Landing shocks on a multicopter's camera gimbal pass through its pan bearings, and this part holds the upper one under a 2.5 mm hub plate. Heights count downward from the plate's lower face. The bearing, 15 x 28 x 7 mm, must stand 1 mm above that face, in a pocket of the plate. A rotor bell spins 8 mm below it, and the shaft has a 17.8 mm collar under the bearing. Four M3 x 8 screws come down through the plate on a 34 mm circle. A landing brings 960 N across the bearing, and 90 N that presses the holder upward against its outer ring. 500 a year are needed.

A 7 mm bearing with 1 mm standing out needs a seat 6 mm deep, and only 8 mm are free above the bell. I give the stop below the bearing 1 mm, which leaves 1 mm of running clearance. Its 26 mm bore touches the outer ring only, and it carries the 90 N.

Only the upper 4.5 mm is a full flange, 40 mm across. That is 1.5 diameters of M3 thread, tapped through, with 1.5 mm of metal to the seat and to the rim. Below it the part narrows to a neck of 30.5 mm, so the screw ends come out beside it.

The seat is bored to 27.99 mm for a light press. Seat and mounting face are turned in one chucking, as the sideways load needs a bearing that sits square. The neck follows in a second. Aluminium is stiff enough and light.

The model, in FreeCAD:

```python
"""Pan bearing holder. z points up, and the hub plate's lower face is at z = 32."""

import FreeCAD as App
import Part
from FreeCAD import Vector
from math import cos, radians, sin

M3 = 3
CHAMFER = 0.3
PITCH = 32  # z of the hub plate's lower face
BEARING_W = 5
BOLT_R = 15
POCKET = 1
SEAT_GRIP = 0.01
FRONT_BEARING = PITCH + POCKET - BEARING_W
NOSE = FRONT_BEARING + BEARING_W
PAN_BEARING_D = 28
PAN_BEARING_W = 7
PAN_BOLT_R, PAN_LIP_D, PAN_HOLDER_D, PAN_NECK_D = 17, 26, 40, 30.5  # the flange is tapped through, beside the neck
PAN_SEAT_D = PAN_BEARING_D - SEAT_GRIP
PAN_FRONT_BEARING = NOSE - PAN_BEARING_W
PAN_HOLDER_T, PAN_HOLDER_Z = 4.5, 25


def polar(r, angle):
    return r * cos(radians(angle)), r * sin(radians(angle))


def corners(profile):
    """The half section (radius, z) of a round piece; a third number is the corner's chamfer."""
    places = [Vector(r, 0, z) for r, z, *_ in profile]
    points = []
    for k, (r, z, *edge) in enumerate(profile):
        here = places[k]
        sides = [places[j % len(places)] for j in (k - 1, k + 1)]
        points += [here + (side - here).normalize() * edge[0] for side in sides] if edge else [here]
    return points


def lathe(profile):
    points = corners(profile)
    return Part.Face(Part.makePolygon(points + [points[0]]))


def bolt_circle(r=BOLT_R):
    return [polar(r, 45 + 90 * k) for k in range(4)]


PAN_HOLDER_SECTION = [(PAN_LIP_D / 2, PAN_HOLDER_Z), (PAN_NECK_D / 2, PAN_HOLDER_Z, CHAMFER), (PAN_NECK_D / 2, PITCH - PAN_HOLDER_T), (PAN_HOLDER_D / 2, PITCH - PAN_HOLDER_T, CHAMFER),
                      (PAN_HOLDER_D / 2, PITCH, CHAMFER), (PAN_SEAT_D / 2, PITCH, CHAMFER), (PAN_SEAT_D / 2, PAN_FRONT_BEARING), (PAN_LIP_D / 2, PAN_FRONT_BEARING)]
section = lathe(PAN_HOLDER_SECTION)
bolt_r = PAN_BOLT_R

holder = section.revolve(Vector(0, 0, 0), Vector(0, 0, 1), 360)
for x, y in bolt_circle(bolt_r):
    holder = holder.cut(Part.makeCylinder(M3 / 2, PAN_HOLDER_T + 2, Vector(x, y, PITCH - PAN_HOLDER_T - 1)))

result = holder
Part.show(result)
```
